- Carries two folding propeller blades on a motor shaft, at up to 8,000 rpm.
- Datum: on the shaft's axis, 6 mm ahead of the motor's shoulder; z forward.
- Shaft: 6 mm with a flat, for an M4 set screw. A spinner clamps the front face at z 6 and lets an arm up to 14.4 wide through.
- Blades: 12 g each, centre of mass some 60 from the pivot. Root 8 wide, hub radius 4.5, shank tapering from 7 to 6 over 8 mm.
- Pivots: 3 mm bolts, 40 from the axis, at z 1.
- Blades swing from radial to 62 degrees back, and must stop there, clear of the nose.
- Two 4 x 2 magnets face aft at radius 12, in line with the arms, for a parking sensor.
- 150 a year.

Spin sets the strength. Each blade pulls with 0.012 kg x 0.1 m x (838 rad/s)² = 840 N. On two fork cheeks 2.9 mm thick that is 48 MPa under the bolt, too near the limit for nylon but light for 7075. At the pivot hole the cheeks see about 20 MPa.

I mill it from bar, 89 x 14 x 12 mm. The forks are 8.2 wide for the 8 mm roots and open to the front. Behind each blade a floor 1.6 thick remains, and its outer edge is the fold stop: cut off at radius 39.2, it meets the blade's shank at 62 degrees. So the stop needs no extra piece, and its position comes from one milled step.

Bore, outline and forks are cut in one set-up, which keeps the arms true to the shaft. The magnets' seats and the steps are cut from the rear, the pivots and the set screw's hole from the side.

CAD program (OpenSCAD, mm):

```openscad
// Yoke. z along the shaft, x along the arms.

$fn = 96;

SHAFT_D = 6;
YOKE_T = 12;
YOKE_W = 14;
PIVOT_R = 40;
PIVOT_AHEAD = 1;
YOKE_END = PIVOT_R + 4.5;
FORK_ROOT = PIVOT_R - 6;
FORK_FLOOR = 1.6;
FORK_STEP = 1.8;  // the floor's edge is the blade's fold stop
PARK_R = 12;
PARK_MAGNET = [4, 2];
BLADE_ROOT = 8;
BLADE_SHANK = [3.5, 3, 8];
PIVOT_HOLE = 3.1;
FOLD = 62;  // degrees back from radial; there the blades lie clear of the nose, and of the ground in a landing, wherever the yoke stops
eps = 0.01;

// Radius of the edge of the fork's floor, on which a blade's shank lies when folded.
function fold_stop() =
    let (
        wide = BLADE_SHANK[0],
        narrow = BLADE_SHANK[1],
        length = BLADE_SHANK[2],
        drop = YOKE_T / 2 + PIVOT_AHEAD - FORK_FLOOR,
        taper = (wide - narrow) / length
    )
    PIVOT_R + (drop * (cos(FOLD) + taper * sin(FOLD)) - wide) / (sin(FOLD) - taper * cos(FOLD));

module rounded_rectangle(x, y, r) {
    offset(r = r)
        square([x - 2 * r, y - 2 * r], center = true);
}

module yoke() {
    difference() {
        linear_extrude(YOKE_T, center = true)
            difference() {
                rounded_rectangle(2 * YOKE_END, YOKE_W, 1);
                circle(d = SHAFT_D);
            }

        for (side = [-1, 1]) {
            translate([side * (FORK_ROOT + 10), 0, FORK_FLOOR - YOKE_T / 2])
                linear_extrude(YOKE_T)
                    rounded_rectangle(20, BLADE_ROOT + 0.2, 2.1);

            translate([side * (fold_stop() + 5) - 5, -YOKE_W / 2 - eps, -YOKE_T / 2 - eps])
                cube([10, YOKE_W + 2 * eps, FORK_STEP + eps]);

            translate([side * PARK_R, 0, -YOKE_T / 2 - eps])
                cylinder(r = PARK_MAGNET[0] / 2 + 0.05, h = PARK_MAGNET[1] + eps);

            translate([side * PIVOT_R, 0, PIVOT_AHEAD])
                rotate([90, 0, 0])
                    cylinder(d = PIVOT_HOLE, h = YOKE_W + 2 * eps, center = true);
        }

        rotate([-90, 0, 0])
            cylinder(r = 2, h = YOKE_W);  // M4
    }
}

yoke();
```
